An RF matching box feeds its electrode through an M8 stud in an insulating bush. This bracket holds the bush. It takes the torque of the stud's nut and any knock on the stud, and it is earthed; the stud carries 22 A and 3.1 kV peak.

The stud's axis is x=0, z=0. The bush's flange seats at y=0, with y toward the lid.

- Bush: 26 mm body passing through, 48 mm flange, M3 screws 28 mm square.
- Lid: inner face at y=23, M3 screws at x=±28, z=±22.
- Rear panel: inner face at z=-74, M3 screws at x=-37.7 and 37.9, y=-12.3.
- An M4 screw with an 8 mm head at x=-8, z=-29, 17 mm behind the seat, must be reached from the lid side.

A coil begins at z=47 and an end wall's flanges reach x=-62. The air round it reaches 60 C. Build 400 a year.

What matters here is where a knock on the stud goes. Held at the rear panel alone, the bracket would be a 2 mm plate with the stud 74 mm out from its foot. So four 25 mm standoffs, pressed in round the bush, reach the lid 23 mm in front and lead the force straight into it. The foot then only steadies the plate.

It is an L of 2 mm 5052-H32 aluminium, laser cut and folded, with a conductive coat because it is earthed through its contact faces. The plate is 92 x 104 mm and the foot 18 mm deep.

The 26.3 mm hole centres the bush with 0.15 mm all round. Four M3 press nuts at 19.8 mm radius hold it: each newton metre on the stud's nut puts 1/(4 × 0.0198) = 12.6 N on each screw.

An 11 mm hole lets the M4 head and its driver through. It passes the rim of the bush's flange by about 0.6 mm, so the screw can be reached with the bush in place.

CAD program (OpenSCAD, mm):

```openscad
// Output bracket.

$fn = 96;
eps = 0.01;

function corners(centre, wide, high) =
    [for (i = [-1, 1], j = [-1, 1]) [centre[0] + i * wide / 2, centre[1] + j * high / 2]];

CLINCH_HOLE = 4.2;
SHEET = 2;
LIP = 18;
REAR = 3;
VENT_STEP = 6.3;
VENT_Y = 32;
HF_FIELD = [36, 28];

function vent(column, row) = [HF_FIELD[0] + column * VENT_STEP, VENT_Y + row * VENT_STEP];

REAR_OUTPUT = [vent(1, 9), vent(13, 9)];
TUNE_Z = 79;
OUTPUT = [80, TUNE_Z];
OUTPUT_Y = 101;
OUTPUT_BRACKET = [92, 104];
BUSH_D = 26;
BUSH_SCREWS = 28;
CHOKE_LAP = [72, 84, 50];
DRIVER_HOLE = 11;
LID_OUTPUT = corners(OUTPUT, 56, 44);  // standoffs that lead a knock on the stud into the lid

wide = OUTPUT_BRACKET[0];
high = OUTPUT_BRACKET[1];
foot = REAR + SHEET - OUTPUT[1];

module holes(d, places) {
    for (p = places)
        translate([p[0], p[1], -eps])
            cylinder(d = d, h = SHEET + 2 * eps);
}

// A bend at an inside radius of one thickness, and its leg; the origin is the sharp outside corner.
module fold(height, t) {
    translate([-2 * t, 2 * t])
        intersection() {
            difference() {
                circle(2 * t);
                circle(t);
            }
            translate([0, -2 * t])
                square(2 * t);
        }
    translate([-height, 0])
        square([height - 2 * t, t]);
}

module section() {
    translate([-SHEET, 2 * SHEET])
        square([SHEET, high - 2 * SHEET]);
    fold(LIP, SHEET);
}

difference() {
    translate([-wide / 2, 0, foot])
        rotate([90, 0, 90])
            linear_extrude(wide)
                section();

    translate([0, 0, foot])
        holes(CLINCH_HOLE, [for (p = REAR_OUTPUT) p - [OUTPUT[0], OUTPUT_Y]]);

    rotate([90, 0, 0]) {
        holes(BUSH_D + 0.3, [[0, 0]]);
        holes(DRIVER_HOLE, [[CHOKE_LAP[0], CHOKE_LAP[2]] - OUTPUT]);
        holes(CLINCH_HOLE, corners([0, 0], BUSH_SCREWS, BUSH_SCREWS));
        holes(CLINCH_HOLE, [for (p = LID_OUTPUT) p - OUTPUT]);
    }
}
```
